Front bumper of a toy truck, in its own colour. Children push against it and lift the truck by it.
- Datum: x from the centre line, y forward from the rear axle, z from the floor.
- Chassis front wall: y = 81.1 to 82.5, top edge at z = 25.5. The cover above it has slots 2.4 mm wide at x = ±11, from y = 75.4 forward.
- Chassis top: z = 33, with a 5.0 mm hole at (0, 74.5).
- Cab: a post 6.6 mm across comes down over that hole to z = 34.5, with a 4.8 mm dowel below, and is screwed down. The cab's nose ends at y = 85, with an opening of x = ±12.8, z = 27 to 34.8.
- Loads: 50 N rearward at z = 27; 67 N forward on the lower edge.
- 100,000 a year. It is fitted from above before the cab.

The 1.5 mm gap under the cab's post invites a tongue, clamped when the cab is screwed down. It is 25 mm wide, with a 5.1 mm hole for the dowel.

Alone it isn't enough. A pull on the lower edge, at z = 19.4, acts 14.3 mm below the tongue: 67 × 14.3 = 960 N mm, over a section modulus of 9.4 mm³, is 102 MPa. ABS yields at 45. So two webs, 1.4 mm thick, hang under the tongue at x = ±11 and hook over the chassis's front wall, with 0.1 mm on each side. The hooks' mouths widen downward, so they find the wall as the bumper is lowered.

The bar is 56 mm wide and hollow, open toward the cab, with 1.4 mm walls. It is moulded in coloured ABS and drawn forward. A pin from above forms the hole, and a forked slide from below forms the gaps of the hooks.

CAD program (CadQuery, mm):

```python
"""Bumper. A hollow bar on a channel: its tongue is clamped under the cab's front post, and its webs hook into the chassis."""

import math
import cadquery as cq

WALL = 1.4
CORE_DRAFT = 0.6
LAP = 1  # how far a feature reaches into the one that it grows from
PLAY = 0.3
POST_D = 6.6
DOWEL_D = 4.8
NOSE_POSTS = [(0, 74.5)]
CHASSIS_HALF = 16
CHASSIS_FRONT = 82.5
CHASSIS_SEAM = 25.5
CHASSIS_TOP = 33
TONGUE_T = 1.5  # the bumper's tongue under the cab's post
DECK_TOP = 43
NOSE = 85
BUMPER_FRONT, BUMPER_BACK, BUMPER_HALF, BUMPER_FOOT, BUMPER_TOP = 90.5, NOSE + 0.2, 28, 18, 35
BUMPER_FACE = [(-BUMPER_HALF, BUMPER_FOOT, 2.5), (BUMPER_HALF, BUMPER_FOOT, 2.5), (BUMPER_HALF, 32, 2.5), (20, BUMPER_TOP, 6), (-20, BUMPER_TOP, 6), (-BUMPER_HALF, 32, 2.5)]
WEB_X, WEB_REAR, BUMPER_TONGUE_HALF = 11, 75.8, 12.5  # two webs under the tongue hook over the tray's front wall


def tan(degrees):
    return math.tan(math.radians(degrees))


def outline(corners, y, inset=0):
    """A wire at y through corners (x, z, radius)."""
    points = [cq.Vector(x, y, z) for x, z, _ in corners]
    wire = cq.Wire.makePolygon(points, close=True)
    for point, (_, _, radius) in zip(points, corners):
        corner = min(wire.Vertices(), key=lambda v: (v.Center() - point).Length)
        wire = wire.fillet2D(radius, [corner])
    if inset:
        wire = wire.offset2D(-inset, "intersection")[0]
    return wire


def wall_hook(wall_y, foot):
    """The gap in a web that hooks over an end wall of the tray, between the faces wall_y; it widens downward as a lead-in."""
    rear, front, top = wall_y[0] - 0.1, wall_y[1] + 0.1, CHASSIS_SEAM + 0.1
    return (
        cq.Workplane("YZ")
        .polyline([(rear, top), (front, top), (front + 0.1, foot + LAP), (front + 0.6, foot - LAP), (rear - 0.6, foot - LAP), (rear - 0.1, foot + LAP)])
        .close()
        .extrude(CHASSIS_HALF, both=True)
    )


def bumper_body(inset=0):
    body = (
        cq.Workplane("ZX", origin=(0, BUMPER_BACK, 0))
        .newObject([outline(BUMPER_FACE, BUMPER_BACK, inset)])
        .toPending()
        .extrude(BUMPER_FRONT - BUMPER_BACK - inset, taper=2)
    )
    if not inset:
        body = body.faces(">Y").edges().fillet(1.6)
    return body


def bumper_hook():
    return wall_hook((CHASSIS_FRONT - WALL, CHASSIS_FRONT), BUMPER_FOOT + LAP)


hole, root, web_foot, web_top = NOSE_POSTS[0][1], BUMPER_FRONT - LAP, BUMPER_FOOT + LAP, CHASSIS_TOP + TONGUE_T / 2
grown = (root - hole - POST_D / 2) * tan(CORE_DRAFT)

tongue = (
    cq.Workplane("XZ", origin=(0, root, CHASSIS_TOP + TONGUE_T / 2))
    .rect(2 * BUMPER_TONGUE_HALF, TONGUE_T + 2 * grown)
    .extrude(root - hole + POST_D / 2 + 0.5, taper=CORE_DRAFT)
)
webs = (
    cq.Workplane("XZ", origin=(0, root, (web_foot + web_top) / 2))
    .pushPoints([(-WEB_X, 0), (WEB_X, 0)])
    .rect(WALL + 2 * grown, web_top - web_foot)
    .extrude(root - WEB_REAR, taper=CORE_DRAFT)
)
dowel_holes = (
    cq.Workplane("XY", origin=(0, 0, CHASSIS_SEAM))
    .pushPoints(NOSE_POSTS)
    .circle((DOWEL_D + PLAY) / 2)
    .extrude(DECK_TOP - CHASSIS_SEAM)
)

result = (
    bumper_body()
    .cut(bumper_body(WALL))
    .union(tongue)
    .union(webs)
    .cut(bumper_hook())
    .cut(dowel_holes)
)
```
